People guide a robot by its wrist and press five buttons in the crown there. This part lies between the switches and the fingers, and keeps dust and splashes out.

Heights are from the board's top, positions from its centre.

- Board: 49 mm across. Five switches, 2.5 mm high, at (2, 0), (-14, 0), (18.5, 0), (1, 18.5) and (1, -18.5).
- Cover: 2.5 mm thick, inner face at 3.8 mm.
- Its openings, with 2.5 mm corner radii: 15 x 13 mm at (2, 0); 12 x 16 mm at (-14, 0); three ring segments between 14 and 23 mm radius, from -29° to 29°, 51° to 124° and 236° to 309°.
- Four bosses, 4.8 mm thick, join cover and board at 19.5 mm radius, at 40°, 138°, 222° and 320°.
- The buttons must be found by touch, and pressing one must not press its neighbour.
- 300 a year.

One moulded silicone mat serves as five buttons, their springs and the seal.

A 1 mm roof lies against the cover's inner face. Its underside is at 2.8 mm, so 0.3 mm is left over the switches and nothing is pressed at rest. The five keys rise 3 mm from the roof, through the 2.5 mm cover, and stand 0.5 mm proud for the finger to find. They have 0.3 mm of play all round in their openings.

A rim 1.5 mm wide stands on the board's edge. It is 4.2 mm high in a space of 3.8, so closing the cover squeezes it by 0.4 mm and holds the mat without glue.

The two inner keys lie close to their neighbours. A rib on each side of them props the roof on the board, so that a press doesn't spread to the keys above and below. Along the middle row only the 0.3 mm over the switches keeps neighbours apart, which is to be tested. Four holes let the 4.8 mm bosses through. They are 4.4 mm wide, so that the roof stretches over the bosses and grips them. Holes of 5 mm would miss the seal: they leave 0.1 mm all round, and splashes that pass the keys' gaps run through there onto the board.

The model, in CadQuery:

```python
"""Button pad. A silicone mat that stands on the button board by its rim, and by a rib on each side of the two inner keys."""

from math import cos, radians, sin
import cadquery as cq

SQUEEZE = 0.2  # half of what the rim is squeezed by
CAP_WALL = 2.5
KEY_BOSS_R, KEY_BOSS_ANGLES, KEY_DROP, KEY_BOARD_D = 19.5, (40, 138, 222, 320), 3.8, 49
KEY_SPOTS, SWITCH_H = ((2, 0), (-14, 0)), 2.5


def polar(r, angle):
    return r * cos(radians(angle)), r * sin(radians(angle))


def keys(play, height):
    """The five buttons: two side by side along x and three round them."""
    outline = cq.Workplane("XY", origin=(0, 0, KEY_DROP))
    for start, end in ((-29, 29), (51, 124), (236, 309)):
        middle = (start + end) / 2
        outline = (
            outline.moveTo(*polar(14, start))
            .lineTo(*polar(23, start))
            .threePointArc(polar(23, middle), polar(23, end))
            .lineTo(*polar(14, end))
            .threePointArc(polar(14, middle), polar(14, start))
            .close()
        )
    outline = outline.moveTo(*KEY_SPOTS[0]).rect(15, 13)
    outline = outline.moveTo(*KEY_SPOTS[1]).rect(12, 16)
    return outline.offset2D(-play).extrude(height).edges("|Z").fillet(2.5 - play)


rim = cq.Workplane("XY", origin=(0, 0, -2 * SQUEEZE))
pad = rim.circle((KEY_BOARD_D + 1) / 2).extrude(KEY_DROP + 2 * SQUEEZE)
pad = pad.cut(
    cq.Workplane("XY", origin=(0, 0, -2 * SQUEEZE))
    .circle((KEY_BOARD_D - 2) / 2)
    .extrude(SWITCH_H + 0.3 + 2 * SQUEEZE)
)

ribs = cq.Workplane("XY", origin=(-3, 0, 0)).rarray(1, 22, 1, 2).rect(16, 1.5).extrude(KEY_DROP)
pad = pad.union(ribs).union(keys(0.3, CAP_WALL + 0.5))

bosses = (
    cq.Workplane("XY")
    .pushPoints([polar(KEY_BOSS_R, a) for a in KEY_BOSS_ANGLES])
    .circle(2.2)  # tight on the 4.8 bosses, to seal there
    .extrude(KEY_DROP)
)

result = pad.cut(bosses)
```
